- Bottom plate of a small, cheap teaching robot with four driven wheels. It carries the drives and the posts of an upper plate.
- Datum: midway between the wheels, x forward. Positions are (x, y) in mm and repeat on both signs.
- Posts: M3 studs, 8 mm long, with 4 mm lock nuts, at (90.5, 59.5).
- Drive brackets: M3 screws at (52.75, 39.1) and (68.75, 39.1); pegs 2.85 mm across at (47.75, 33.6) and (73.75, 33.6).
- Tyres: 65 mm in diameter, centred at x 45, from y 50.5 to 77.5; axles 18 mm above the plate.
- Encoder discs above (45, 17).
- Driver board: M3 screws at (18.5, 18.5).
- Motor leads tied down at (65, 0) with 2.5 mm ties.
- Load: 5 N on each end's posts, carried at the axles.
- Users add sensors at both ends.
- Dry rooms; 300 x 175 mm available; 3,000 a year.

The plate has many holes, small loads and no bends, so I laser cut it from acrylic sheet without a tool. At 3 mm thick, the 8 mm stud still passes 1 mm beyond its lock nut.

The most stressed section is beside the encoder slots, where 56 mm of width remains: 5 N x 45.5 mm / (56 x 3²/6) = 2.7 MPa, which is low for acrylic.

The waist is 93 mm wide and stays 4 mm off the tyres. Beyond the wheels the plate widens into rounded ends that hold the posts, and a 20 mm tongue fills the gap between the tyres on each side. Inside corners of the outline have a 1.5 mm radius, because acrylic cracks from sharp ones. Those of the encoder slots have the same radius: square ones would be a weak spot in the most stressed section.

The bracket pegs get 3 mm holes, close enough to align the drives, while the screws get 3.2 mm. Each tie has two slots with a 6 mm web between them. Rows of 3 mm holes at both ends and long slots at the front take sensors.

The part in CadQuery (millimetres):

```python
"""Lower deck."""

import math
import cadquery as cq

SIDES = (1, -1)
AXLE_X = 45
DECK_T = 3
POST_X, POST_Y = 90.5, 59.5
GEARBOX_Y = 34  # middle plane of a gearbox: its inner shaft reaches through the plane of the encoder disc
END_R = 80
NOSE_X, TAIL_X = 137.5, -127.5
WAIST_W = 93
BAY_X = 81  # outer end of a wheel bay
TONGUE_W, TONGUE_L, TONGUE_R = 20, 144, 3
HORN_R = 1.5
INSIDE_R = 1.5  # of the outline and the encoder slots: acrylic cracks from sharp inside corners
HOLE_D = 3  # for the user's sensors and the brackets' pegs
SCREW_HOLE_D = 3.2  # M3, close clearance
TAIL_ROW_X, TAIL_ROW_N, TAIL_PITCH = -120.3, 7, 8.3
TAIL_INNER_X, TAIL_INNER_N = -111.5, 3
TAIL_SLANT_AT, TAIL_SLANT_ANGLE, TAIL_SLANT_N = (-116, 32.2), 45, 4
NOSE_RING_R = 77  # the outer row follows the edge
NOSE_RING_X = [POST_X, 98.5, 107, 114.5, 122]
NOSE_ROW_X, NOSE_ROW_N, NOSE_PITCH = 131, 3, 7.2
TAIL_WINDOW = dict(base=-76, half=17.5, apex=-91.5, r=4.5)  # centres of its corners
ENCODER_Y = 17  # cross slots for an optional 26 x 3 encoder disc; its forked light barrier hangs through the upper deck
DISC_SLOT = (30, 5)
BARRIER_SLOT = (6, 16)
CROSS_SLOT_X, CROSS_SLOT = 121, (63, 4)
SLANT_SLOT_AT, SLANT_SLOT, SLANT_SLOT_ANGLE = (106.5, 47.5), (28, 4), 35  # in the lower deck
DRIVER_HOLE_PITCH = 37  # in the lower deck, for a 43 x 43 two-channel H-bridge board
TIE_X, TIE_SLOT, TIE_WEB = 65, (3.5, 3), 6  # in the lower deck, two slots for each cable tie
BRACKET_T = 2
FOOT_HOLE_Y, FOOT_HOLE_PITCH = 16.5, 16
FOOT_PEG_Y, FOOT_PEG_PITCH = 11, 26
BOX_T = 18.8
MOUNT_X = 20.5
PEG_X = 11
BRACKET_X = AXLE_X + (PEG_X + MOUNT_X) / 2  # midway between the gearbox's peg and its screws
BRACKET_Y = GEARBOX_Y - BOX_T / 2 - BRACKET_T  # back of the upright
FOOT_HOLES = [(side * FOOT_HOLE_PITCH / 2, FOOT_HOLE_Y) for side in SIDES]
FOOT_PEGS = [(side * FOOT_PEG_PITCH / 2, FOOT_PEG_Y) for side in SIDES]


def both_sides(points):
    return [(x, side * y) for x, y in points for side in SIDES]


def at_brackets(points):
    return both_sides([(end * BRACKET_X + x, BRACKET_Y + y) for end in SIDES for x, y in points])


def rounded_blocks(dx, dy, size, r):
    # Four blocks in a grid, to cut rounded slots with
    return cq.Workplane("XY").rarray(dx, dy, 2, 2).rect(*size).extrude(DECK_T).edges("|Z").fillet(r)


def rounded_triangle(base, half, apex, r):
    return (
        cq.Workplane("XY")
        .polyline([(base, half), (apex, 0), (base, -half)])
        .close()
        .offset2D(r, "arc")
        .extrude(DECK_T)
    )


# The outline
tongue = cq.Workplane("XY").rect(TONGUE_W, TONGUE_L).extrude(DECK_T).edges("|Z").fillet(TONGUE_R)
deck = (
    cq.Workplane("XY")
    .pushPoints([((NOSE_X + TAIL_X) / 2, 0)])
    .slot2D(NOSE_X - TAIL_X, 2 * END_R)
    .extrude(DECK_T)
    .pushPoints(both_sides([(0, WAIST_W / 2 + END_R / 2)]))
    .rect(2 * BAY_X, END_R)
    .cutBlind(DECK_T)  # wheel bays
    .edges("|Z")
    .filter(lambda e: abs(e.Center().y) > WAIST_W / 2 + 1)
    .fillet(HORN_R)
    .union(tongue)
    .edges("|Z")
    .filter(lambda e: abs(abs(e.Center().y) - WAIST_W / 2) < 0.01)
    .fillet(INSIDE_R)
)

# Windows and slots
deck = (
    deck.cut(rounded_triangle(**TAIL_WINDOW))
    .cut(rounded_blocks(2 * AXLE_X, 2 * ENCODER_Y, DISC_SLOT, INSIDE_R))
    .cut(rounded_blocks(2 * AXLE_X, 2 * ENCODER_Y, BARRIER_SLOT, INSIDE_R))
    .cut(rounded_blocks(2 * TIE_X, TIE_WEB + TIE_SLOT[1], TIE_SLOT, 0.4))
    .pushPoints([(CROSS_SLOT_X, 0)])
    .slot2D(*CROSS_SLOT, angle=90)
    .cutBlind(DECK_T)
)
for side in SIDES:
    deck = (
        deck.pushPoints([(SLANT_SLOT_AT[0], side * SLANT_SLOT_AT[1])])
        .slot2D(*SLANT_SLOT, angle=-side * SLANT_SLOT_ANGLE)
        .cutBlind(DECK_T)
    )

# Rows of holes at both ends
rows = [
    (x, (k - (count - 1) / 2) * pitch)
    for x, count, pitch in (
        (TAIL_ROW_X, TAIL_ROW_N, TAIL_PITCH),
        (TAIL_INNER_X, TAIL_INNER_N, TAIL_PITCH),
        (NOSE_ROW_X, NOSE_ROW_N, NOSE_PITCH),
    )
    for k in range(count)
]
step_x = TAIL_PITCH * math.cos(math.radians(TAIL_SLANT_ANGLE))
step_y = TAIL_PITCH * math.sin(math.radians(TAIL_SLANT_ANGLE))
slant = [(TAIL_SLANT_AT[0] + k * step_x, TAIL_SLANT_AT[1] + k * step_y) for k in range(TAIL_SLANT_N)]
nose_centre = NOSE_X - END_R
ring = [(x, math.sqrt(NOSE_RING_R**2 - (x - nose_centre) ** 2)) for x in NOSE_RING_X]

deck = (
    deck.pushPoints(rows + both_sides(slant + ring))
    .circle(HOLE_D / 2)
    .cutBlind(DECK_T)
    .rarray(2 * POST_X, 2 * POST_Y, 2, 2)
    .circle(SCREW_HOLE_D / 2)
    .cutBlind(DECK_T)
    # for the brackets' pegs and screws
    .pushPoints(at_brackets(FOOT_PEGS))
    .circle(HOLE_D / 2)
    .cutBlind(DECK_T)
    .pushPoints(at_brackets(FOOT_HOLES))
    .circle(SCREW_HOLE_D / 2)
    .cutBlind(DECK_T)
    .rarray(DRIVER_HOLE_PITCH, DRIVER_HOLE_PITCH, 2, 2)
    .circle(SCREW_HOLE_D / 2)
    .cutBlind(DECK_T)
)

result = deck
```
